On a palletizing robot, a levelling link pulls and pushes on a fixed pin behind the shoulder, and this part holds that pin on the turning body. With x forward from the waist's axis and z up from the body's underside, the pin's axis is at x -62.6, z 579.1 mm, and the body offers a milled upright pad from x -235 to -95 and z 145 to 325 mm; the pin's shoulder must lie in the pad's plane, with its bearing end on the body's side, and its shank, 35 mm across and 30 mm long, points away from the body and is drawn tight by a washer. The link's force reaches 12 kN either way, at worst along a line that rises backward at 50°, and acts 38 mm from the pad's plane, on the body's side; it's dusty, and 120 are needed a year.

The pin stands well above the pad, so the bracket is a tall flat arm. Cast in ductile iron, it gets its outline, a boss of 43 mm radius round the pin and a lightening window at no extra cutting. Both faces are milled, to 32 mm thick. That's 2 mm more than the shank, so the washer can draw the pin tight.

At worst the force acts 287 mm from the middle of the screws, which makes 12 x 0.287 = 3.4 kN m. Four M16, 60 mm from that middle, hold about 4 x 100 kN x 0.15 x 0.06 = 3.6 kN m by friction. That's too close to trust alone, so two 20 mm locating pins, 115 mm apart, take the thrust and put the pin's axis where the linkage needs it. There's also a 24 mm lifting eye at the rear.

The model, in build123d:

```python
"""Link bracket. x runs forward from the waist's axis, and y up from the body's underside (the brief's z).
The pad's plane is z = -148, with the body on its +z side."""

import math
from collections import namedtuple
from functools import cache
from build123d import *

SHOULDER_X, SHOULDER_Z = 240, 1380
REAR_CRANK, REAR_ANGLE = 365, 146  # short side of the rear parallelogram
DRAFT = 1.5
LEAD_IN = 1  # chamfer at the mouth of a seat
EDGE_BREAK = 0.4  # chamfer on the cut edges that a hand meets
CLEARANCE = {3: 3.4, 4: 4.5, 5: 5.5, 6: 6.6, 8: 9, 10: 11, 12: 13.5, 16: 17.5, 20: 22}
LOCATOR = (20, 25, 12, 18)
BODY_Z = 1005
POST_SCREWS = [(x, z) for x in (-210, -125) for z in (215, 300)]
POST_DOWELS = [(-168, 190), (-168, 305)]  # carry the rear link's thrust
PIN_FACE = 148
LEVER_BACK = 180
PIN_BOSS_R = 43
LEVER_MID = (PIN_FACE + LEVER_BACK) / 2
Pivot = namedtuple("Pivot", "bore od width start eye seal nut pitch cap cap_pcd cap_m cap_n")
ROD_PIVOT = Pivot(35, 68, 48, 14, (3, 66), (45, 62, 8), (52, 8), 1.5, (96, 6, 12), 83, 5, 3)
BRACKET = [(-95, 598, 20), (-170, 510, 150), (-248, 335, 30), (-338, 236, 22), (-255, 150, 20), (-92, 170, 20), (-70, 400, 200), (-38, 570, 20)]
BRACKET_SLIT, LIFT_EYE = [(-178, 350, 8), (-112, 350, 8), (-112, 500, 8)], ((-292, 236), 24)
UP = (0, 0, 1)
DOWN = (0, 0, -1)
FAR = (0, 1, 0)
RIGHT = (1, 0, 0)
LEFT = (-1, 0, 0)


def polar(r, angle):
    return r * math.cos(math.radians(angle)), r * math.sin(math.radians(angle))


def face_at(origin, out=UP, x=None):
    """A face of a piece: its origin, and the way out of the metal."""
    return Plane(origin=origin, x_dir=x or (FAR if out in (RIGHT, LEFT) else RIGHT), z_dir=out)


def half_section(profile):
    return Face(Wire.make_polygon([(r, 0, z) for r, z in profile]))


def turned(profile, plane=Plane.XY):
    """A body of revolution about the plane's normal, from (radius, height) points."""
    return plane * Solid.revolve(half_section(profile), 360, Axis.Z)


def outline(points, plane=Plane.XY):
    """A flat shape from (x, y, corner radius) points."""
    spots, ends = [Vector(p[0], p[1]) for p in points], []
    for k, p in enumerate(spots):
        a, b, r = (spots[k - 1] - p).normalized(), (spots[(k + 1) % len(spots)] - p).normalized(), points[k][2]
        half = math.radians(a.get_angle(b)) / 2
        ends.append((p + a * (r / math.tan(half)), p + (a + b).normalized() * (r / math.sin(half) - r), p + b * (r / math.tan(half))))
    edges = []
    for k, arc in enumerate(ends):
        if (arc[0] - ends[k - 1][2]).length > 1e-6:
            edges.append(Edge.make_line(ends[k - 1][2], arc[0]))
        if points[k][2]:
            edges.append(Edge.make_three_point_arc(*arc))
    shape = Face(Wire(edges))
    return plane * (shape if shape.normal_at().Z > 0 else -shape)


def drafted(shape, height, edge=0, draft=DRAFT):
    """A flat shape drawn up with draft, its top edge rounded."""
    with BuildPart() as block:
        extrude(shape, height, taper=draft)
        if edge:
            fillet(block.faces().sort_by(Axis((0, 0, 0), shape.normal_at()))[-1].edges(), edge)
    return block.part


def cast_plate(points, thickness, plane, edge=4, draft=4):
    """A plate with draft to both sides of the parting plane."""
    half = drafted(outline(points), thickness / 2, edge, draft)
    return plane * half.fuse(half.mirror(Plane.XY)).solid()


def cast_boss(r, low, parting, high, plane=Plane.XY):
    """A round boss with draft to both sides of the parting."""
    slope = math.tan(math.radians(DRAFT))
    return turned([(0, low), (r - (parting - low) * slope, low), (r, parting), (r - (high - parting) * slope, high), (0, high)], plane)


Drilling = namedtuple("Drilling", "at along d depth tap thread ream", defaults=(0, 0, 0))


def plain(plane, spots, d, depth):
    return [Drilling(tuple(plane.from_local_coords(s)), tuple(-plane.z_dir), d, depth) for s in spots]


def reamed(plane, spots, d, depth):
    return [h._replace(ream=d) for h in plain(plane, spots, d, depth)]


def drill(holes):
    """Takes drilled, reamed and tapped holes out of the piece that is being built."""
    tools = []
    for h in holes:
        r = h.d / 2
        mouth = [(h.tap / 2, -4), (h.tap / 2, h.thread), (r, h.thread)] if h.tap else [(r, -4)]
        tools.append(turned([(0, -4), *mouth, (r, h.depth), (0, h.depth + 0.6 * r)], Plane(origin=h.at, z_dir=h.along)))
    add(tools, mode=Mode.SUBTRACT)


Seat = namedtuple("Seat", "plane spot steps over", defaults=(4,))


def led_in(seat, k):
    """Whether step k of a seat has a chamfer at its mouth."""
    d, depth = seat.steps[k]
    return depth > 0 and d > 30 and (k == 0 or seat.steps[k - 1][0] - d >= 16)


def bore(seats):
    """Takes machined seats out of the piece that is being built."""
    for seat in seats:
        profile, top = [(0, seat.over)], seat.over
        for k, (d, depth) in enumerate(seat.steps):
            r, mouth = d / 2, min(top, 0)
            profile += [(r + LEAD_IN, top)] * (led_in(seat, k) and top > 0)
            profile += [(r + LEAD_IN, mouth), (r, mouth - LEAD_IN)] if led_in(seat, k) else [(r, top)]
            profile.append((r, -depth))
            top = -depth
        add(turned([*profile, (0, top)], seat.plane.shift_origin(seat.plane.from_local_coords(seat.spot))), mode=Mode.SUBTRACT)


def faces_in(part, *planes):
    """The flat faces of a piece that lie in these planes."""
    return [face for plane in planes for face in part.faces().filter_by(GeomType.PLANE)
            if face.normal_at().dot(plane.z_dir) > 0.9999 and abs(plane.to_local_coords(face.center()).Z) < 0.001]


def windows_of(face):
    return [wire for wire in face.inner_wires() if len(wire.edges()) > 1]


def rims(part, *planes):
    """The edges round those faces and their windows."""
    return ShapeList(edge for face in faces_in(part, *planes) for wire in (face.outer_wire(), *windows_of(face)) for edge in wire.edges())


SHOULDER_H = SHOULDER_Z - BODY_Z
PIN_SIDE, LEVER_SIDE, LEVER_PARTING = face_at((0, 0, -PIN_FACE)), face_at((0, 0, -LEVER_BACK), DOWN), Plane.XY.offset(-LEVER_MID)
REAR_PIN = polar(REAR_CRANK, REAR_ANGLE)
BRACKET_PIN = (SHOULDER_X + REAR_PIN[0], SHOULDER_H + REAR_PIN[1])
BRACKET_HOLES = plain(PIN_SIDE, POST_SCREWS, CLEARANCE[16], LEVER_BACK - PIN_FACE + 2) + plain(PIN_SIDE, [LIFT_EYE[0]], LIFT_EYE[1], LEVER_BACK - PIN_FACE + 2)
BRACKET_DOWEL_HOLES = reamed(PIN_SIDE, POST_DOWELS, LOCATOR[0], LEVER_BACK - PIN_FACE + 4)


def pin_seat(spot):
    return Seat(PIN_SIDE, spot, [(ROD_PIVOT.bore, LEVER_BACK - PIN_FACE + 4)])


@cache
def bracket_skin(stock=0):
    """stock: what the two faces have for machining."""
    half = (LEVER_BACK - PIN_FACE) / 2 + 3
    with BuildPart() as skin:
        add(cast_plate(BRACKET, 2 * half, LEVER_PARTING, 2.5))
        add(cast_boss(PIN_BOSS_R, -half, 0, half, face_at((*BRACKET_PIN, -LEVER_MID))))
        for way in (1, -1):
            extrude(outline(BRACKET_SLIT, LEVER_PARTING), way * (half + 1), taper=-4, mode=Mode.SUBTRACT)
        with Locations((0, 0, -LEVER_MID)):
            Box(2000, 2000, LEVER_BACK - PIN_FACE + 2 * stock, mode=Mode.INTERSECT)
    return skin.part


@cache
def make_link_bracket():
    with BuildPart() as bracket:
        add(bracket_skin())
        chamfer(rims(bracket.part, PIN_SIDE, LEVER_SIDE), EDGE_BREAK)
        bore([pin_seat(BRACKET_PIN)])
        drill(BRACKET_HOLES + BRACKET_DOWEL_HOLES)
    return bracket.part


result = make_link_bracket()
```
